A magazine rack's trough has two of these long walls, which lean outward by 8° and keep the paper in; with 300 racks a year, that makes 600. Each wall stands between two end boards 455 mm apart, in housings 6 mm deep, 20.3 mm wide and 191.8 mm long, and takes pegs with 7.9 mm shanks that reach 31 mm into each of its end faces, on the middle plane, 35 and 147 mm above the lower edge. The upper pegs sit in slots in the end boards, so that they can move with the wall as it swells and shrinks. A level floor panel with 6 mm thick edges enters the inner face by 6 mm, centred about 16 mm above the lower edge; it needs 1 mm of play beyond its edge, and puts up to 300 N on the wall in rooms that swing from damp to dry.

The housings call for a board 20 mm thick, 190 mm wide and 455 + 2 x 6 = 467 mm long. Pine with its grain lengthwise is stiff that way and changes little in length; the spare height in the housing takes most of its swelling.

The floor lies level while the wall leans, so the groove is cut 8° off square to the board's face, by laying the board on a wedge under the router. It is 6.5 mm wide, which lets a varnished 6 mm edge slide in, and 7 mm deep for the play. About 12.7 mm of wood stays below it: 300 N over that and 455 mm of length is about 0.05 MPa in shear.

Each end face has two 8 mm bores, drilled in a jig. They are 36 mm deep, so 5 mm is left under each peg for spare glue, and a 10 mm countersink leads the peg in. The long edges are rounded R2 for the hand and to match the housings' corners.

The model, in CadQuery:

```python
"""Side. Lower edge at y = 0, inner face up."""

import cadquery as cq

BOARD_T = 20
SPAN = 455  # between the ends; A4 magazines lie on their long edge
EDGE_R = 2
LEAN = 8  # of the sides, and of the ends' straight edges
HOUSING_DEPTH = 6  # in the end boards
SIDE_W = 190
SIDE_PEGS = (35, 147)  # from the lower edge
GROOVE_AT = 16  # from the lower edge
GROOVE_DEPTH = 7
FLOOR_EDGE_T = 6  # the long edges are rebated to size, since EN 315 lets the sheet run from 8.3 to 9.5
FLOOR_FIT = 0.5  # in the groove's width, so that the varnished floor slides in
BORE_D = 8
BORE_DEPTH = 36  # 5 are left under the peg for spare glue
SINK_D = 10  # leads the peg into that bore
SIDE_L = SPAN + 2 * HOUSING_DEPTH
GROOVE_W = FLOOR_EDGE_T + FLOOR_FIT


def end_faces(length):
    """Workplanes on both end faces, with x running up from the lower edge."""
    return [
        cq.Workplane(cq.Plane(origin=(way * length / 2, 0, 0), xDir=(0, 1, 0), normal=(way, 0, 0)))
        for way in (-1, 1)
    ]


# The groove is slanted, so that the floor lies level
groove = (
    cq.Workplane("YZ")
    .transformed(offset=(GROOVE_AT, BOARD_T / 2, 0), rotate=(0, 0, LEAN))
    .rect(GROOVE_W, 2 * GROOVE_DEPTH)
    .extrude(SIDE_L / 2, both=True)
)

side = (
    cq.Workplane("XY")
    .box(SIDE_L, SIDE_W, BOARD_T, centered=(True, False, True))
    .edges("|X")
    .fillet(EDGE_R)
    .cut(groove)
)
for end in end_faces(SIDE_L):
    side = (
        side.copyWorkplane(end)
        .pushPoints([(y, 0) for y in SIDE_PEGS])
        .cskHole(BORE_D, SINK_D, 90, depth=BORE_DEPTH)
    )

result = side
```
